A litter robot's head tips back on a bought hinge. The hinge needs a solid seat under the 6 mm ring that crowns the frame. Each time the head shuts, electrical contacts in the seam must meet, so the seat may not creep.

Coordinates from the robot's centre, rear +y; heights from the ring's underside.
- Hinge plate: upright, its face at y = 226, with four M5 screws at x = ±14 and ±42, 12.5 mm down. It is 4 mm thick and the screws are 16 long.
- Ring: four M5 screws from above at (±30, 193) and (±30, 207); two 4 mm dowels at (±42, 194).
- Room: x = ±52, y from 180 to 226, down to 27 mm, where the back panel's notch ends.
- Load: when someone leans on the open head, the hinge pulls its plate rearward with 3,300 N, 9.5 mm above the ring's underside.
- 200 a year.

Both seats are flat and square to each other, and that is what drawn flat bar already offers. I saw 100 mm from 40 × 25 bar in 6061 and only drill it. A folded bracket would spring under such a pull and let the contacts wander.

The 40 runs fore and aft, from y = 186 to 226, clear of the liner's way at 180. The 25 of height puts the hinge screws in the middle of the rear face. Their threads are 14 deep for 12 of engagement. If the plate levers about the block's lower edge, 3,300 × 34.5 / 12.5 shared by four gives 2,300 N a screw, or 160 MPa in an M5. That is why the threads are more than two diameters deep.

The ring's four screws have threads right through. Screws in clearance holes can slip, so two reamed 4 mm holes, 84 apart, take press-fit dowels that hold the position. The level holes end about 10 short of the dowels and pass beside the ring's screws. The block is tumbled and anodised black.

The model, in OpenSCAD:

```openscad
// Hinge block, in place under the ring. z = 0 is the floor; the ring's underside is at RING_Z.

$fn = 96;
eps = 0.01;

DOWEL_D = 4;
LEAF_THREAD = [5, 14];
RING_Z = 701;
HINGE_Y = 239;
HINGE_W = 100;
BARREL_R = 12;
HINGE_ROWS = [193, 207];
HINGE_FIXED_X = [-42, -14, 14, 42];
BLOCK_DOWEL = [42, 194];
HINGE_FACE = HINGE_Y - BARREL_R - 1;
HINGE_BLOCK = [40, 25];
HINGE_BLOCK_X = 30;
PITCH = 0.8;

// Left, then right.
function pair(x, y) = [[x, y], [-x, y]];

HINGE_BLOCK_AT = [for (y = HINGE_ROWS, s = [-1, 1]) [s * HINGE_BLOCK_X, y]];


// A hole down through the block.
module through_hole(d) {
    translate([0, 0, RING_Z - HINGE_BLOCK[1] - eps])
        cylinder(d = d, h = HINGE_BLOCK[1] + 2 * eps);
}

// A blind tapped hole along +z, from its mouth to the drill's point.
module tapped_end(d, depth) {
    core = (d - PITCH) / 2;
    drilled = depth + 4;
    rotate_extrude()
        polygon([
            [0, -eps], [d / 2, -eps], [d / 2, depth], [core, depth],
            [core, drilled], [0, drilled + core / tan(59)]
        ]);
}


difference() {
    translate([-HINGE_W / 2, HINGE_FACE - HINGE_BLOCK[0], RING_Z - HINGE_BLOCK[1]])
        cube([HINGE_W, HINGE_BLOCK[0], HINGE_BLOCK[1]]);

    for (at = HINGE_BLOCK_AT)
        translate(at) through_hole(LEAF_THREAD[0]);

    for (at = pair(BLOCK_DOWEL[0], BLOCK_DOWEL[1]))
        translate(at) through_hole(DOWEL_D);

    for (x = HINGE_FIXED_X)
        translate([x, HINGE_FACE, RING_Z - HINGE_BLOCK[1] / 2])
            rotate([90, 0, 0])
                tapped_end(LEAF_THREAD[0], LEAF_THREAD[1]);
}
```
